A robotic mower's drive wheel needs a rim between its geared hub motor and its spiked rubber tyre. Take the wheel's outer face as zero and measure inward. The motor, 85 mm across, has its face at 10 mm, with six M4 threads on a 30 mm radius, the first at 0°. The tyre is 42 mm wide with a 154.4 mm bore; it has a groove 1.2 mm deep round its middle and, in its inner half, twelve slots 5 mm wide that reach an 80 mm radius, the first at 7.5°. A cap with six lobes, reaching a 65 mm radius, lies 7 mm deep in the face and takes three 2.9 mm screws from behind on a 55 mm radius, at 90°, 210° and 330°. Peak torque is 8 N m, and the whole machine, 160 N, may stand on one wheel. It runs in wet grass; 40,000 a year.

The motor brings 8 N m to the middle and the tyre wants it at the edge. I mould the rim in glass-filled polypropylene, which is stiff, does not rust and takes all these details in one shot.

It is a cup, open inward, with a 3.5 mm face and an outer wall of 3.4 to 3.8 mm beside the ridge. The cap's recess is sunk into the face, and its 3 mm floor bears on the motor. A ring 7 mm deep with an 85.3 mm bore centres the motor, so the screws only clamp. Twelve ribs, 2.4 mm thick, run from the motor out to the wall.

The seat is 156 mm across, so the tyre is stretched by 1.6 mm and grips. A 1.2 mm ridge in the middle keeps it from walking off. Twelve keys carry the torque: 8 N m at a 79 mm radius is 101 N, or 8 N each. They stand only in the inner half, so the tool parts at the ridge without slides.

The part in build123d (millimetres):

```python
"""Rim. The wheel's outer face lies at z = 0 and z points outward, so depths measured inward are negative."""

import math
from build123d import *

DRAFT = math.tan(math.radians(1))
SMALL_CLEAR = 3.3
RIM_R = 78
WHEEL_W = 42
TYRE_KEYS = 12
TYRE_RIDGE = 1.2
CAP_LOBE = 65
CAP_SEAT = 7
CAP_SCREWS = (55, 3, 90)
HUB_D = 85
HUB_FACE = 10
HUB_SCREWS = (30, 6)


def ring(radius, count, start=0):
    return [(radius * math.cos(a), radius * math.sin(a)) for a in (math.radians(start + 360 * k / count) for k in range(count))]


def oblong(length, width, radius=0, at=(0, 0)):
    return [(at[0] + i * length / 2, at[1] + j * width / 2, radius) for i, j in ((1, -1), (1, 1), (-1, 1), (-1, -1))]


def moved(corners, inset):
    """An anticlockwise outline with every side moved inward."""
    points, out = [Vector(x, y) for x, y, _ in corners], []
    for k, (_, _, r) in enumerate(corners):
        a, b = (points[k] - points[k - 1]).normalized(), (points[(k + 1) % len(points)] - points[k]).normalized()
        p = points[k] + Vector(-a.Y - b.Y, a.X + b.X) * (inset / (1 + a.dot(b)))
        out.append((p.X, p.Y, r and max(r - math.copysign(1, a.cross(b).Z) * inset, 0.4)))
    return out


def contour(corners, inset=0.0):
    """The sketch of an outline with its corners rounded."""
    corners = moved(corners, inset)
    points, arcs, edges = [Vector(x, y) for x, y, _ in corners], [], []
    for k, (_, _, r) in enumerate(corners):
        p = points[k]
        a, b = (p - points[k - 1]).normalized(), (points[(k + 1) % len(points)] - p).normalized()
        half = math.radians(a.get_angle(b)) / 2
        arcs.append((p - a * r * math.tan(half), p + (b - a).normalized() * r * (1 / math.cos(half) - 1), p + b * r * math.tan(half)) if r else (p, None, p))
    for k, (start, middle, end) in enumerate(arcs):
        edges.append(Edge.make_line(arcs[k - 1][2], start))
        if middle is not None:
            edges.append(Edge.make_three_point_arc(start, middle, end))
    return Face(Wire(edges))


def sections(corners, *levels, plane=Plane.XY):
    """An outline's sketch at each (height, inset)."""
    return [plane.offset(z) * contour(corners, inset) for z, inset in levels]


def skin(sketches, ruled=True):
    return Solid.make_loft([s.outer_wire() for s in sketches], ruled)


def stack(corners, *levels, plane=Plane.XY):
    """The drafted solid through an outline's sections."""
    return skin(sections(corners, *levels, plane=plane))


def peg(at, tip, root, d, draft=DRAFT / 2, plane=Plane.XY):
    """A round boss or core pin, d across at its tip, that widens toward its root."""
    way = math.copysign(1, root - tip)
    base = Plane(plane.from_local_coords((at[0], at[1], tip)), x_dir=plane.x_dir, z_dir=plane.z_dir * way)
    return Solid.make_cone(d / 2, d / 2 + abs(root - tip) * draft, abs(root - tip), base) if draft else Solid.make_cylinder(d / 2, abs(root - tip), base)


def bore(at, z0, z1, d, plane=Plane.XY):
    return peg(at, z0, z1, d, 0, plane)


def web(a, b, tip, root, t, plane=Plane.XY, draft=0.55 * DRAFT):
    """A drafted rib from a to b, t thick at its root."""
    a, b = Vector(*a[:2]), Vector(*b[:2])
    at = Plane(plane.from_local_coords((a + b) / 2), x_dir=plane.from_local_coords(b - a) - plane.origin, z_dir=plane.z_dir)
    return stack(oblong((b - a).length, t), (root, 0), (tip, abs(root - tip) * draft), plane=at)


def section_of(*points):
    """The half section (radius, z) of a round piece, as a sketch to revolve."""
    return Face(Wire.make_polygon([(r, 0, z) for r, z in points]))


def lobes():
    """The cap's outline of six lobes, the first along y."""
    lobe = [(18, 49.5, 2), (13.5, CAP_LOBE - 1.2, 2), (0, CAP_LOBE + 0.4, 50), (-13.5, CAP_LOBE - 1.2, 2), (-18, 49.5, 2)]
    return [(p.X, p.Y, r) for k in range(6) for x, y, r in lobe for p in [Vector(x, y).rotate(Axis.Z, 60 * k)]]


def tyre_keys(tight=0.0):
    key = stack(oblong(3, 5, 0, (RIM_R + 0.5, 0)), (-WHEEL_W, 0.2 - 3 * tight), (-WHEEL_W / 2, 3 * tight))
    return [key.rotate(Axis.Z, 360 * (k + 0.25) / TYRE_KEYS) for k in range(TYRE_KEYS)]


def tyre_seat(middle, ends, half, ridge, at=0.0):
    """The corners (radius, z) of a tyre's seat from top to bottom, with the ridge that keeps the tyre on."""
    return [(ends, at + half), (middle, at + ridge), (middle + ridge, at), (middle, at - ridge), (ends, at - half)]


seat = -HUB_FACE
ribs = [web((HUB_D / 2 + 1, 0), (RIM_R - 2, 0), seat - 14, -1, 2.4).rotate(Axis.Z, 15 + 30 * k) for k in range(12)]
spigot = peg((0, 0), seat - 7, seat + 1, HUB_D + 5) - bore((0, 0), seat - 8, seat + 2, HUB_D + 0.3)  # centres the hub motor
with BuildPart() as rim:
    revolve(section_of((0, 0), *tyre_seat(RIM_R, RIM_R - 0.2, WHEEL_W / 2, TYRE_RIDGE, -WHEEL_W / 2), (0, -WHEEL_W)))
    add(tyre_keys())
    add(peg((0, 0), -3.5, -WHEEL_W - 1, 2 * RIM_R - 8, 0.011).cut(stack(lobes(), (seat, -3.3), (0, -3.6)), spigot, *ribs), mode=Mode.SUBTRACT)
    loft(sections(lobes(), (-CAP_SEAT, -0.3), (1, -0.9)), ruled=True, mode=Mode.SUBTRACT)
    add([*[bore(p, seat, 0, 4.4) for p in ring(*HUB_SCREWS)], *[bore(p, seat, 0, SMALL_CLEAR) for p in ring(*CAP_SCREWS)]], mode=Mode.SUBTRACT)

result = rim.part
```
